Four uprights form the skeleton of a robot's tower. Between them sit a battery and the electronics, and panels, braces and brackets hang on their faces.

Heights are from the steel base plate's top:
- The top plate's underside is at 840.
- Both plates hold each upright by one M8 screw on its axis. The axes are 450 apart across the robot and 126 along it.
- Neighbouring parts are flat plates with M5 screws on the uprights' centre lines. Heights: 106 and 356 (braces), 176 and 376 (hatch), 421 and 811 (electronics), 436 and 786 (back), 456 and 771 (brackets).
- Faces that carry plates are 15 from the axis.
- Fixings should allow a few millimetres of adjustment, and later additions.
- Somebody may push the tower's top sideways with 200 N.

The yearly need is 600.

With M5 fixings at ten heights on several faces, and more to come, drilled tube would need a jig for every face. A slotted 30 × 30 mm aluminium profile takes a nut at any height on all four sides, and its faces lie 15 mm from the axis as asked. So all four uprights are one part.

It is 6063-T6 sawn to 840 mm. The core hole of 6.8 mm is the tapping size for M8, so each end is simply tapped, 22 mm deep, with no drilling.

Each upright takes a quarter of the push, 50 N. Even as a free-standing post without braces it would see 50 × 840 = 42 N m at its foot. The section modulus is about 2,600 mm³, so that is 16 MPa. Stiffness against twist comes from the plates screwed to the faces.

CAD program (FreeCAD, mm):

```python
"""Tower post."""

import FreeCAD as App
import Part
from FreeCAD import Vector

PLATE_T = 6
LIFT_PLATE_Z = 148
LIFT_TOP = LIFT_PLATE_Z + PLATE_T
PROFILE = 30
PROFILE_TOP = 994
PROFILE_THREAD = 22
GROOVE, GROOVE_LIP, GROOVE_WIDTH, GROOVE_DEPTH, PROFILE_BORE = 8.2, 2.2, 16.5, 9, 6.8  # 30 x 30, slot 8

length = PROFILE_TOP - LIFT_TOP

post = Part.makeBox(PROFILE, PROFILE, length, Vector(-PROFILE / 2, -PROFILE / 2, 0))
post = post.makeFillet(2, [e for e in post.Edges if abs(e.BoundBox.ZLength - length) < 0.01])

lip, floor = PROFILE / 2 - GROOVE_LIP, PROFILE / 2 - GROOVE_DEPTH
half = [(PROFILE / 2 + 1, GROOVE / 2), (lip, GROOVE / 2), (lip, GROOVE_WIDTH / 2), (lip - 1.8, GROOVE_WIDTH / 2), (floor, GROOVE_WIDTH / 2 - 5)]
points = [Vector(x, y, 0) for x, y in half + [(x, -y) for x, y in half[::-1]]]
groove = Part.Face(Part.makePolygon(points + points[:1])).extrude(Vector(0, 0, length))

cuts = [groove.rotated(Vector(0, 0, 0), Vector(0, 0, 1), angle) for angle in (0, 90, 180, 270)]
cuts.append(Part.makeCylinder(PROFILE_BORE / 2, length))
for z in (0, length - PROFILE_THREAD):
    cuts.append(Part.makeCylinder(8 / 2, PROFILE_THREAD, Vector(0, 0, z)))

for tool in cuts:
    post = post.cut(tool)

result = post.removeSplitter()
Part.show(result)
```
